- Supports the undriven end of a door hinge on a flat back plate.
- Datum: the hinge axis (y = 0, z = 0) and the back plate's end (x = 0, inwards positive).
- Back plate face at y = -30.3. M4 screws into it at x = 4.75 and 20.6, z = -34.7 and -22; 4 mm dowels at x = 12.7, z = -28.4 and -8.2, standing 6 mm out of the plate.
- Bearing: 22 outside, 6 wide, with a flange 25 x 1.5. It goes in from the inner side, and its flange face must lie at x = 10.5.
- The door's end swings round the axis on the +y side and comes within 20 mm of it. From x = 10.8 inwards the door reaches further in, to within 14 mm.
- From x = 14 inwards a clamp turns with the shaft and reaches 16.4 mm from the axis towards the plate.
- The chamber wall is at z = 25.4.
- Radial load 180 N as the door lands. Clean-room air; 120 a year.

The bearing has to stand 30 mm off the plate, and the door sweeps past the other side of it. So I split the block into a broad foot and a narrow web. The foot is 25.4 x 38 and 12.7 thick, which spreads the screws. The web is 9 thick, which with the 1.5 flange puts the flange face at x = 10.5.

The web's nose stays within 17 mm of the axis, leaving more than 3 mm to the door's end. Its corners are cut off for this, and the wall round the bearing is still 2.6 at its thinnest. For 180 N in 6061-T6 that is plenty. Beside the web the gap is smaller: its inner face is at x = 9 and the door's deeper part starts at x = 10.8, which leaves 1.8 mm, so nothing may be added to that face of the nose. The closest gap is at the foot: its front is at y = -17.6 and the clamp reaches 16.4 mm towards it, which leaves 1.2 mm, so the foot may not be made thicker.

The seat is bored right through at 21.98 for a light press, with a 0.4 lead-in on the side where the bearing enters. Foot, web and seat are milled in one holding, so the bore stays true to the foot. Two dowels then keep the block's place whenever it is taken off. It is nickel plated.

CAD program (CadQuery, mm):

```python
"""Far bearing block."""

import cadquery as cq

CLEAR = {3: 3.4, 4: 4.5, 5: 5.5}
DOWEL_SLIP = 4.02
DOWEL_DRILL, DOWEL_ROOM, REAM_SHORT = 3.8, 0.5, 0.7
LEAD_IN = 0.4                       # chamfer at the mouth of a seat
PLATE_L, PLATE_T, PLATE_H = 228.6, 12.7, 101.6
PLATE_END = PLATE_L / 2
BLOCK_T = 9.5
BLOCK_MID, FOOT_SCREW_X = PLATE_END - BLOCK_T / 2, 93.7
FOOT_SCREW_ZS = (41.5, 54.2)
FAR_SCREWS = [(-x, z) for x in (BLOCK_MID, FOOT_SCREW_X) for z in FOOT_SCREW_ZS]
FAR_DOWELS = [(-101.6, 47.8), (-101.6, 68)]
DOWEL_IN = 6                                                # half of a block's dowel
SHAFT_Y, SHAFT_Z = 43, PLATE_H - 25.4
BEARING_D = 22
SEAT_D = BEARING_D - 0.02                                   # N7
SEAT_Y = PLATE_T - SHAFT_Y                                  # the blocks' faces on the plate
BLOCK_FOOT_T = 12.7
HEEL_Y = SEAT_Y + BLOCK_FOOT_T
HEEL_R = 4.2
BLOCK_TOP, BLOCK_R = 16, 14
BLOCK_NOSE = [(8, -BLOCK_R), (BLOCK_R, -8), (BLOCK_R, 4), (5, BLOCK_TOP)]
FAR_T, FAR_FOOT_W, FAR_FOOT_LOW, FAR_SHELF = 9, 25.4, 36 - SHAFT_Z, -2
FAR_OUTLINE = [(SEAT_Y, FAR_FOOT_LOW), (HEEL_Y, FAR_FOOT_LOW), (HEEL_Y, -BLOCK_R), *BLOCK_NOSE, (HEEL_Y, BLOCK_TOP), (HEEL_Y, FAR_SHELF), (SEAT_Y, FAR_SHELF)]


def on_foot(places, x0):
    """Places on the back plate, as (x, z) on the foot of a block that starts at x0."""
    return [(x - x0, z - SHAFT_Z) for x, z in places]


# the upright, rounded where it meets the foot
block = (
    cq.Workplane("YZ")
    .polyline(FAR_OUTLINE).close()
    .extrude(FAR_T)
    .edges("|X")
    .edges(cq.selectors.BoxSelector(
        (-1, HEEL_Y - 1, -BLOCK_R - 1), (FAR_T + 1, HEEL_Y + 1, FAR_SHELF + 1)
    ))
    .fillet(HEEL_R)
)

# bearing seat
block = (
    block.faces(">X").workplane(origin=(FAR_T, 0, 0))
    .hole(SEAT_D)
    .faces(">X").edges("%CIRCLE")
    .edges(cq.selectors.RadiusNthSelector(-1))
    .chamfer(LEAD_IN)
)

foot = cq.Workplane("XY", origin=(0, SEAT_Y, FAR_FOOT_LOW)).box(
    FAR_FOOT_W, BLOCK_FOOT_T, FAR_SHELF - FAR_FOOT_LOW, centered=False
)
block = block.union(foot)

# screws and blind reamed dowel holes, a little deeper than their dowels
seat_face = cq.Workplane("XZ", origin=(0, SEAT_Y, 0))
screws = on_foot(FAR_SCREWS, -PLATE_END)
dowels = on_foot(FAR_DOWELS, -PLATE_END)
block = (
    block.copyWorkplane(seat_face)
    .pushPoints(screws).hole(CLEAR[4], BLOCK_FOOT_T)
    .copyWorkplane(seat_face)
    .pushPoints(dowels).hole(DOWEL_SLIP, DOWEL_IN + DOWEL_ROOM)
    .copyWorkplane(seat_face)
    .pushPoints(dowels).hole(DOWEL_DRILL, DOWEL_IN + DOWEL_ROOM + REAM_SHORT)
)

result = block
```
